- A fixed stop in the housing of a tool balancer. If the spring breaks, a plunger on the rotating drum moves out and strikes this pin, which stops the falling tool.
- Datum: distance from the drum's axis, along the pin (mm).
- Housing: aluminium, with a radial Ø8.2 hole from 83.3 to a flat lug face at about 95.4.
- Plunger: Ø6; its tip runs at 77 in normal use and at 82 after a break. The bracket round it reaches 77.1. Neither may touch the pin in normal use.
- Set screw: M5 with a cone point, square to the pin at 90, keeps it in the hole.
- Load: an estimated 3.3 kN sideways from the plunger.
- The pin is fitted from outside after the spring is wound, and must be drawn out with hand tools before it is slackened.
- 8,000 a year.

The pin's tip has to miss the running plunger and catch the released one. It ends at radius 78.5: 1.5 mm clear of the plunger at rest, and 3.5 mm in its way once it is out.

The blow lands about 3.1 mm inside the housing's wall. On an 8 mm pin that gives 3,300 × 3.1 / 50.3 = 203 MPa in bending, far below the 900 MPa at which class 10.9 steel yields. The margin matters because the force is only an estimate.

A 10 mm shoulder seats on the lug and fixes the depth. It holds the 14 mm head 3 mm off the lug, so a lever can get under it to draw the pin. The groove, 6.5 mm in diameter and 3.8 mm wide, takes the set screw's point. It lies nearly 5 mm back inside the hole. With the pin bearing at the two ends of the hole, the bending moment there has fallen to about 60%, but the groove's section modulus is only 27 mm³. So the pin is stressed most in the groove: 3,300 × 3.1 × 0.6 / 27 = 227 MPa, still far below 900 MPa.

I cold head the pin from 23MnB4 wire, roll the groove, then harden and temper it to class 10.9. Heading forms shoulder and head without cutting.

CAD program (build123d, mm):

```python
"""Shouldered stop pin. z = 0 is the shoulder's seat, 95.5 mm from the drum's axis; z points outward, to the head."""

from build123d import *

STOP_D = 8
STOP_L = 17
STOP_HEAD = (14, 2)
STOP_SEAT = 95.5
STOP_SHOULDER = 3
SET_SCREW_R = 90
STOP_SINK = 11.4
STOP_GROOVE = 6.5, SET_SCREW_R - STOP_SEAT - 1.9, SET_SCREW_R - STOP_SEAT + 1.9  # diameter, from, to
CUT = Mode.SUBTRACT


def outline(*corners):
    """A polygon; a third number rounds that corner."""
    with BuildSketch() as sketch:
        Polygon(*[c[:2] for c in corners], align=None)
        for x, y, radius in (c for c in corners if len(c) == 3):
            fillet(sketch.vertices().sort_by_distance((x, y, 0))[0], radius)
    return sketch.sketch


def turned(*profile, axis=Axis.Y):
    """A solid of revolution from (radius, place along the axis)."""
    with BuildPart() as part:
        with BuildSketch(Plane.XY if axis == Axis.Y else Plane.XZ):
            add(outline(*profile))
        revolve(axis=axis)
    return part.part


def ring(bore, outside, length):
    return turned((bore / 2, 0), (outside / 2, 0), (outside / 2, length), (bore / 2, length), axis=Axis.Z)


def headed(d, length, head, height):
    """A pin's profile, from the tip to the top of its head; the head bears at z = 0."""
    return [(0, -length), (d / 2 - 0.4, -length), (d / 2, 0.4 - length), (d / 2, 0), (head / 2, 0), (head / 2, height - 0.5), (head / 2 - 0.5, height), (0, height)]


def stop_pin_profile(shoulder):
    points = headed(STOP_D, STOP_L, *STOP_HEAD)
    if not shoulder:  # countersunk
        return points[:3] + [(STOP_D / 2, (STOP_D - STOP_SINK) / 2), (STOP_SINK / 2 - 0.4, -0.4), (STOP_SINK / 2 - 0.4, -0.2), (0, -0.2)]
    return points[:4] + [(STOP_D / 2 + 1, 0), (STOP_D / 2 + 1, shoulder)] + [(r, z + shoulder) for r, z in points[4:]]


shoulder = STOP_SHOULDER

with BuildPart() as pin:
    add(turned(*stop_pin_profile(shoulder), axis=Axis.Z))
    with Locations((0, 0, STOP_GROOVE[1])):
        add(ring(STOP_GROOVE[0], STOP_D + 1, STOP_GROOVE[2] - STOP_GROOVE[1]), mode=CUT)

result = pin.part
```
